Each side of a prosthetic knee has an opening over its bearing that must be closed against water and grit.
- The frame has a pocket 2.3 deep: a 25.5 circle on the knee axis, joined to a tail 14 wide whose round end is centred 21 from the axis. The two corners where circle and tail meet are rounded to a radius of 5.
- In the pocket's floor are the 22 mm bearing bore and, on one side, a 6 mm lead hole at the tail's end.
- On that side the closure also carries a sensor board, 0.8 thick, which reads a magnet 2 below the pocket's floor. Nothing magnetic may lie between them.
- A rubber cover presses on the outside, 2.8 above the floor.
- It must come off for service.
- 2,000 a year, two per leg.

A plastic closure leaves the magnet's field alone, and 2,000 a year of one shape pay for a simple two-plate mould. ABS is stiff enough for a lid this small and takes silicone, which seals it and still peels off for service.

At the floor the outline follows the pocket with 0.05 of play all round; the draft widens this to 0.09 at the pocket's mouth, which the silicone fills. The cap is 2.8 high, so it stands 0.5 above the frame and meets the rubber.

Roof and rim are both about 1.2 thick, for even cooling. Without draft the rim would drag in the mould, so its outer and inner faces lean inward by 1 degree toward the roof: 0.05 over the 2.8 outside and 0.03 over the 1.6 inside. The rim stands on the ledge round the 22 mm bore. Inside, 1.6 mm of height remains: the 0.8 board is bonded to the roof and looks down at the magnet from 2.8 away. The tail covers the lead hole, so the lead reaches the board without crossing the bearing. Both sides use the same cap, one of them empty.

The part in CadQuery (millimetres):

```python
"""Axis cap.

The origin is on the knee axis in the cap's outer face, with z outward; the rim stands on the pocket's floor at z = -2.8.
CAP_SEAT and CAP_FACE are the distances of that floor and that face from the middle of the knee.
"""

import math

import cadquery as cq

CAP_D, CAP_SEAT, CAP_FACE, CAP_WALL = 25.5, 32.2, 35, 1.2
TAIL_LENGTH = 21
TAIL_WIDTH = 14
CAP_DRAFT = 0.05  # 1 degree over the cap's height


def keyhole(grow, z=0):
    """The outline of an axis cap, its tail along x."""
    head = CAP_D / 2 + grow
    tail = TAIL_WIDTH / 2 + grow
    neck = 5 - grow
    # Centre of the neck's fillet, and where the fillet meets the head
    neck_y = tail + neck
    neck_x = math.sqrt((head + neck) ** 2 - neck_y**2)
    meet_x = neck_x * head / (head + neck)
    meet_y = neck_y * head / (head + neck)
    return (
        cq.Workplane("XY", origin=(0, 0, z))
        .moveTo(TAIL_LENGTH, tail)
        .lineTo(neck_x, tail)
        .tangentArcPoint((meet_x, meet_y), relative=False)
        .threePointArc((-head, 0), (meet_x, -meet_y))
        .tangentArcPoint((neck_x, -tail), relative=False)
        .lineTo(TAIL_LENGTH, -tail)
        .threePointArc((TAIL_LENGTH + tail, 0), (TAIL_LENGTH, tail))
        .close()
        .val()
    )


# Both lofts narrow toward the roof; the inner one starts below the rim
outer = cq.Solid.makeLoft([keyhole(-0.05, CAP_SEAT - CAP_FACE), keyhole(-0.05 - CAP_DRAFT)], True)
inner = cq.Solid.makeLoft(
    [keyhole(-CAP_WALL, CAP_SEAT - CAP_FACE - CAP_WALL), keyhole(-CAP_WALL - CAP_DRAFT, -CAP_WALL)], True
)

result = cq.Workplane(obj=outer).cut(cq.Workplane(obj=inner))
```
